- Seats three return springs in a seat belt buckle, and closes the notches through which the latch's pivot lugs are put in.
- Datum: the rear edge of those notches (x, forward), the top of the frame's floor (z) and the middle line (y).
- Frame: two walls, 2 mm thick, inner faces at y ±13.25. The notches are open at the top, 4.5 mm long, with their foot at z 6.9.
- Latch lugs: their rear edge is at x 4.4. They must not be able to wander back.
- Springs, all seated at x 4.0 and pushing rearward: one at y 0, z 15.6, 4.5 mm inside; two at y ±17.4, z 9.4, 3.2 mm inside and 4 mm outside. Together 6 to 21 N.
- With the button pressed, the locking bar's tang comes back to x 7.4 inside the middle spring, and the button's two tangs to x 7.9 inside the outer ones.
- A rib of the cover comes down to z 18.7.
- Covers narrow toward the rear: beside the outer springs' seats they stand at y ±19.8 at x 0, and ±20.1 at x 4.0.
- It goes in after the latch, from above. 50,000 a year.

The springs' seats and the notches lie in one plane, so one upright plate, dropped into both notches, serves both. It is 3.8 mm thick. The springs press it against the notches' rear edges, and its front face stays just behind the lugs. It stands on the notches' feet and reaches z 18.7, where the cover's rib keeps it down, so it needs no fastener.

Below the notches' feet it fits between the walls with 0.2 mm on each side, which centres it. Wings reach out to y ±19.4, behind the two outer springs.

With 21 N at most, strength doesn't matter. Acetal is moulded with the three spigots in place: 4.1 mm and twice 2.8 mm across, 3 mm long and tapered, so that the springs slip on. Two pockets in the back, 1.8 mm deep, thin the plate's middle to 2 mm and prevent sink marks there. The wings stay 3.8 mm thick and may sink a little, which does no harm inside the covers.

The part in CadQuery (millimetres):

```python
"""Rear bracket. Closes the latch's notches and seats three springs.

Its z points to the buckle's mouth, from the plate's front face (the brief's x 4.0).
Its x points up, from 1.7 mm above the top of the frame's floor.
"""

import cadquery as cq

DRAFT = 1
PLAY = 0.2
CH_T = 2
CH_IN = 13.25
CH_OUT = CH_IN + CH_T
NOTCH_FOOT = 5.2
LOCK_X = -34.7
LOCK_W = 6.3
LOCK_Z = 13.9
BRACKET_X, BRACKET_T, BRACKET_TOP, SPIGOT_L, RETURN_Y, RETURN_Z = -57.9, 3.8, 17, 3, 17.4, 7.7
POCKET_Z, POCKET_PITCH, POCKET_SIZE = 11, 12, (8.5, 10.5)
ARM_END = -41
LOCK_SPRING = 0.5, 5.5, 9, 23, LOCK_X - LOCK_W - BRACKET_X
BUTTON_SPRING = 0.4, 4, 11, 19.5, ARM_END - BRACKET_X


def spigot(spring):
    """The diameter of the spigot that centres a coil spring."""
    return spring[1] - 2 * spring[0] - 2 * PLAY


foot, wing = NOTCH_FOOT + 0.1, RETURN_Y + BUTTON_SPRING[1] / 2

# The plate with its wings
plate = (
    cq.Sketch()
    .polygon([
        (foot, -wing),
        (RETURN_Z + 3, -wing),
        (BRACKET_TOP, -CH_OUT),
        (BRACKET_TOP, CH_OUT),
        (RETURN_Z + 3, wing),
        (foot, wing),
        (foot, -wing),
    ])
    .vertices("not <X")
    .fillet(2)
    .reset()
    .vertices("<X")
    .fillet(0.5)
    .reset()
)
bracket = cq.Workplane("XY").placeSketch(plate).extrude(-BRACKET_T, taper=0.6)

# The tongue between the wings, which runs into the plate
tongue = (
    cq.Workplane("XY")
    .moveTo(foot - 1.2, -(CH_IN - PLAY))
    .lineTo(POCKET_Z, -(CH_IN - PLAY))
    .lineTo(POCKET_Z, CH_IN - PLAY)
    .lineTo(foot - 1.2, CH_IN - PLAY)
    .close()
    .extrude(-BRACKET_T, taper=0.6)
)
bracket = bracket.union(tongue)

# Pockets in the back
pocket = (
    cq.Sketch()
    .push([(POCKET_Z, -POCKET_PITCH / 2), (POCKET_Z, POCKET_PITCH / 2)])
    .rect(*POCKET_SIZE)
    .reset()
    .vertices()
    .fillet(1)
    .reset()
)
pockets = (
    cq.Workplane("XY", origin=(0, 0, -BRACKET_T))
    .placeSketch(pocket)
    .extrude(BRACKET_T - 2, taper=DRAFT)
)
bracket = bracket.cut(pockets)

# Spigots for the lock spring and the two button springs
lock_spigot = (
    cq.Workplane("XY")
    .center(LOCK_Z, 0)
    .circle(spigot(LOCK_SPRING) / 2)
    .extrude(SPIGOT_L, taper=5)
)
button_spigots = (
    cq.Workplane("XY")
    .pushPoints([(RETURN_Z, RETURN_Y), (RETURN_Z, -RETURN_Y)])
    .circle(spigot(BUTTON_SPRING) / 2)
    .extrude(SPIGOT_L, taper=5)
)

result = bracket.union(lock_spigot).union(button_spigots)
```
